Design the heating coil for round steel parts up to 70 mm across, held upright in it without touching; 1,000 a year.

Datum is the head's face plate, measured forward, with x from the middle. Two level copper legs at x ±18.5 end at 194 mm in sockets of 6.5 mm bore, 9 deep, and the coil is brazed into them with its ends at 186. The centre of the work must be at least 250 mm out. Glass tape will be wound round the tube and brings whatever you choose up by about 1.7 mm in diameter; taped turns may lie close but should not be squeezed.

The coil carries 600 A at 30 kHz, with water inside at up to 5 bar. For the resonant circuit, coil and legs together should have 0.9 to 1.3 µH when empty; the legs account for about 0.2.

A 6.5 mm socket leads to 6.35 mm tube: soft copper with a 0.8 mm wall, which leaves a 4.75 mm bore for water.

The turns have a mean radius of 43.5 mm. Inside the tape, 79 mm stays clear, or 4.5 mm round the largest part; more would weaken the coupling. Taped turns are 8 mm thick, so a pitch of 8.2 mm keeps them close without squeezing the tape.

Wheeler's formula gives three such turns 1.05 µH, and 1.25 with the legs. Four would reach about 1.9 and leave the range. At 600 A the current keeps to the outer 0.38 mm, and the 0.8 m of turns lose about 700 W, which is why the tube must be hollow.

The axis stands 292 mm out. The leads leave the top and the bottom turn, spread to 37 mm apart as they come to the legs' level, and enter the legs straight. Their bends have a radius of 13 mm, twice the tube's diameter, so the bore stays open. The turns are wound on a mandrel, then both leads are bent out.

The part in CadQuery (millimetres):

```python
"""Work coil."""

import math
import cadquery as cq

UNION_X = 18.5
LEG_END = 194
LEG_LAP = 8
COIL_TUBE = 6.35
COIL_WALL = 0.8
COIL_R, COIL_PITCH, COIL_TURNS, COIL_REACH, COIL_RISE, COIL_BEND = 43.5, 8.2, 3, 292, 6, 13
COIL_RUN_OUT, COIL_TANGENT = 11, 19.5  # each lead leaves the circle that many degrees early, on a short straight
COIL_WOUND = 360 * COIL_TURNS - 2 * COIL_RUN_OUT


def bent(points, r):
    """A path of straights through the points, with a round bend at each corner."""
    edges, last = [], points[0]
    for before, corner, after in zip(points, points[1:], points[2:]):
        come, go = (corner - before).normalized(), (after - corner).normalized()
        reach = r * math.tan(come.getAngle(go) / 2)
        edges += [
            cq.Edge.makeLine(last, corner - come * reach),
            cq.Edge.makeTangentArc(corner - come * reach, come, corner + go * reach),
        ]
        last = corner + go * reach
    return [*edges, cq.Edge.makeLine(last, points[-1])]


def tube(path, d, bore):
    """A round tube swept along the path."""
    start = cq.Plane(origin=path.positionAt(0), normal=path.tangentAt(0))
    outer, inner = [
        cq.Workplane(start).circle(size / 2).sweep(path, transition="transformed", clean=False)
        for size in (d, bore)
    ]
    caps = [
        s.faces("%PLANE").sort(lambda f: (f.Center() - start.origin).Length).vals()
        for s in (outer, inner)
    ]
    skins = [f for s in (outer, inner) for f in s.faces("not %PLANE").vals()]
    rings = [cq.Face.makeFromWires(o.outerWire(), [i.outerWire()]) for o, i in zip(*caps)]
    return cq.Workplane(obj=cq.Solid.makeSolid(cq.Shell.makeShell([*skins, *rings])))


def coil_path(start):
    """From the left leg, that far from the face plate, into the top turn, and from the bottom turn back to the right leg."""
    sweep, crank = COIL_WOUND / (2 * COIL_TURNS), -LEG_END - 12
    drop = COIL_PITCH * sweep / 360
    half_turn = cq.Wire.makeHelix(COIL_PITCH, drop, COIL_R).Edges()[0].rotate((0, 0, 0), (1, 0, 0), 180)
    turns = [
        half_turn.rotate((0, 0, 0), (0, 0, 1), 90 - COIL_RUN_OUT - sweep * k).translate(
            cq.Vector(0, -COIL_REACH, COIL_RISE - k * drop)
        )
        for k in range(2 * COIL_TURNS)
    ]
    leads = []
    for way, turn, at in ((-1, turns[0], 0), (1, turns[-1], 1)):
        end, heading = turn.positionAt(at), turn.tangentAt(at)
        points = [
            cq.Vector(way * UNION_X, -start, 0),
            cq.Vector(way * UNION_X, crank, 0),
            end + cq.Vector(heading.x, heading.y, 0) * (way * COIL_TANGENT),
            end,
        ]
        leads.append(bent(points if way < 0 else points[::-1], COIL_BEND))
    return cq.Wire.assembleEdges([*leads[0], *turns, *leads[1]])


result = tube(coil_path(LEG_END - LEG_LAP), COIL_TUBE, COIL_TUBE - 2 * COIL_WALL)
```
